In front of each X-ray detector we hang a metal foil 0.016 mm thick, 14 x 32 mm, which is taped along its two long edges. Design what holds it, 60 a year.

The detector is a box 56 long, 34 wide and 18 high, with 1 mm chamfers along its four long edges. The datum is the middle of its front face. Its sensitive window there is 8 mm along the length and 32 mm across the width, and nothing but the foil may cover it. One M2 thread sits in the middle of a long side, 13 mm back from the front face.

The detector comes close to the workpiece when the head tilts, so add no more than 1.5 mm to its front and to that side, a screw head aside. The foil is changed with the material measured, on a dry shop floor. It carries no load beyond its own weight.

A foil this thin needs a flat frame and nothing more. I bend an angle from 1 mm aluminium 5052-H32, which bends well in this temper, then tumble it and anodise it blue so that it is easy to spot.

It is 48 mm long. One leg lies across the detector's front face and the other runs 12 mm up its side, with an inside bend radius of 1 mm. It adds only 1 mm to the front and the side.

The front leg has a 9 x 32.5 mm opening that clears the window and runs out at the free edge. That leaves a flat on each side, and the foil, 14 mm wide, laps 2.5 mm onto each for its tape. An opening of the window's own 8 mm leaves nothing to spare: the screw's hole lets the clip sit 0.2 mm off along the detector, and it then covers that much of the window. At 9 mm, 0.3 mm a side is left for errors in cutting. A closed end level with the window's has nothing to spare for an error in the bend, so the opening runs 0.5 mm further, into the bend.

A round ear, 12 mm across, in the middle of the side leg gives the M2 screw's 2.4 mm hole enough metal around it. With one screw out, clip and foil come off together.

CAD program (build123d, mm):

```python
"""Filter clip. Holds the K-beta foil before a detector's window.
The origin is 50 mm in front of the brief's datum; x runs along the detector, y toward the side with the screw, z from its front face to its back."""

from build123d import *

ADD = Mode.ADD
CUT = Mode.SUBTRACT
FAR = (0, 1, 0)
CLEAR = {2: 2.4, 2.5: 2.9, 3: 3.4, 4: 4.5, 5: 5.5, 6: 6.6, 8: 9, 10: 10.4}
SHEET = 1
DETECTOR_R = (50, 68)
DETECTOR_HALF = 17
STRIP_HALF = 16
CLIP_SCREW_Z = 63
CLIP_HALF = 24
CLIP_FOOT = STRIP_HALF
CLIP_EAR = 6
WINDOW_HALF = 4
WINDOW_ROOM = 0.5  # from the window to the opening's long sides and its closed end


def at_x(x):
    """A sketch plane (y, z) that extrudes toward +x."""
    return Plane.YZ.offset(x)


def on(point, out):
    """A place on a face, with its z axis pointing out of it."""
    return Location(Plane(origin=point, x_dir=(0, 1, 0) if out[0] else (1, 0, 0), z_dir=out))


def both(half):
    return -half, half


def outline(*corners, mode=ADD):
    """A polygon in the open sketch; a corner is (u, v) or (u, v, radius)."""
    face = Face(Wire.make_polygon([c[:2] for c in corners]))
    for u, v, r in (c for c in corners if len(c) == 3):
        face = face.fillet_2d(r, [face.vertices().sort_by_distance((u, v, 0))[0]])
    add(face if face.normal_at().Z > 0 else -face, mode=mode)


def block(x, y, z, mode=ADD):
    with Locations((sum(x) / 2, sum(y) / 2, sum(z) / 2)):
        Box(*(abs(b - a) for a, b in (x, y, z)), mode=mode)


def boss(points, out, d, height, mode=ADD):
    with Locations(*(on(p, out) for p in points)):
        Cylinder(d / 2, height, align=(Align.CENTER, Align.CENTER, Align.MIN), mode=mode)


def turned(*profile):
    """A solid of revolution about z through (radius, z)."""
    with BuildPart() as part:
        with BuildSketch(Plane.XZ):
            outline(*profile)
        revolve(axis=Axis.Z)
    return part.part


def stepped(points, out, *profile):
    """Holes of a profile (diameter, depth), from the face inward."""
    cutter = turned((0, -profile[0][1]), *((d / 2, -z) for d, z in profile), (0, -profile[-1][1]))
    with Locations(*(on(p, out) for p in points)):
        add(cutter, mode=CUT)


def drilled(points, out, d, depth):
    stepped(points, out, (d, 0), (d, depth))


face, side, edge = DETECTOR_R[0], DETECTOR_HALF, CLIP_SCREW_Z - 1
with BuildPart() as part:
    with BuildSketch(at_x(-CLIP_HALF)):
        outline((-CLIP_FOOT, face - SHEET), (side + SHEET, face - SHEET, 2 * SHEET), (side + SHEET, edge), (side, edge), (side, face, SHEET), (-CLIP_FOOT, face))
    extrude(amount=2 * CLIP_HALF)
    boss([(0, side, edge)], FAR, 2 * CLIP_EAR, SHEET)
    block(both(WINDOW_HALF + WINDOW_ROOM), (-CLIP_FOOT, STRIP_HALF + WINDOW_ROOM), (face - SHEET, face + SHEET), CUT)  # deep enough for the bend, which rises past the face
    drilled([(0, side + SHEET, CLIP_SCREW_Z)], FAR, CLEAR[2], SHEET)

result = part.part
```
